- First gear of a finger drive in a robot hand; 400 a year.
- Motor: hollow steel shaft, 5 mm outside and 3 mm inside, open at the end. Rated 0.08 N m, peak 0.144 N m, both directions.
- Mating wheel: 101 teeth, module 0.3, 20°, profile shift −0.4, steel of 30 HRC, 3.5 mm wide. Its near face is 0.5 mm beyond the shaft's end.
- Gear centres: 17.4 mm.
- The motor is fitted and removed through a 9 mm hole with this gear on its shaft.
- Greased. 500,000 grasps with frequent reversals, so no slip or play on the shaft.

The centre distance leaves 15 teeth and a root circle only 4 mm across. The gear cannot go over a 5 mm shaft, and a 3 mm bore would leave 0.5 mm under the teeth. So it has no bore: it is cut in one piece with a stem that goes inside the shaft.

The stem is 9 mm long. Its ground 2.99 mm pilot centres the teeth, and a 3.06 mm knurl, 2.5 mm long, bites into the shaft's mouth against slip. At peak torque a 3 mm stem sees 16 × 144/(π × 27) = 27 MPa in shear.

A profile shift of +0.4 matches the wheel's and thickens the tooth feet. The teeth are 4.5 mm wide and cover the wheel by 0.5 mm at each side. At 5.3 mm across they pass the 9 mm hole.

It is 42CrMo4, turned, hobbed, and hardened to 50 HRC, because each of its teeth meets the wheel nearly seven times as often as a wheel tooth does.

CAD program (CadQuery, mm):

```python
"""Pinion."""

import math
import cadquery as cq

LEAD_IN = 0.3
MODULE = 0.3
PINION_TEETH = 15
SHIFT = 0.4
BACKLASH = 0.03
PINION_WIDTH = 4.5
PINION_KNURL, PINION_PILOT = (3.06, 2.5), (2.99, 9)  # it is cut on a stem: a ground pilot centres it in the motor's shaft, and a knurl bites into the shaft's mouth


def polar(radius, angle):
    return radius * math.cos(math.radians(angle)), radius * math.sin(math.radians(angle))


def revolved(outline):
    points = [(0, outline[0][1]), *outline, (0, outline[-1][1])]
    return cq.Workplane("XZ").polyline(points).close().revolve(360, (0, 0, 0), (0, 1, 0))


def gear_outline(teeth, shift):
    """Involute teeth of 20 degrees, with a tooth on +x."""
    pitch, pressure = MODULE * teeth / 2, math.radians(20)
    base, root, tip = pitch * math.cos(pressure), pitch + MODULE * (shift - 1.25), pitch + MODULE * (shift + 1)
    involute = lambda radius: math.tan(a := math.acos(min(base / radius, 1))) - a
    thick = MODULE * (math.pi / 2 + 2 * shift * math.tan(pressure)) - BACKLASH
    half = lambda radius: math.degrees(thick / (2 * pitch) + involute(pitch) - involute(radius))
    radii = (root, pitch + MODULE * shift, tip)
    outline = cq.Workplane("XY").moveTo(*polar(root, -half(root)))
    for k in range(teeth):
        middle = 360 * k / teeth
        rise, fall = ([polar(r, middle + side * half(r)) for r in radii] for side in (-1, 1))
        outline = outline.threePointArc(rise[1], rise[2]).lineTo(*fall[2]).threePointArc(fall[1], fall[0])
        if k < teeth - 1:
            outline = outline.lineTo(*polar(root, middle + 360 / teeth - half(root)))
    return outline.close()


def stem_outline():
    """Radius and height, from the pilot's end over the knurl to the teeth, which begin at 0."""
    (pilot, length), (knurl, knurled) = PINION_PILOT, PINION_KNURL
    return [(pilot / 2 - LEAD_IN, -length), (pilot / 2, LEAD_IN - length), (pilot / 2, -knurled), (knurl / 2, -knurled), (knurl / 2, 0)]


result = gear_outline(PINION_TEETH, SHIFT).extrude(PINION_WIDTH).union(revolved(stem_outline()))
```
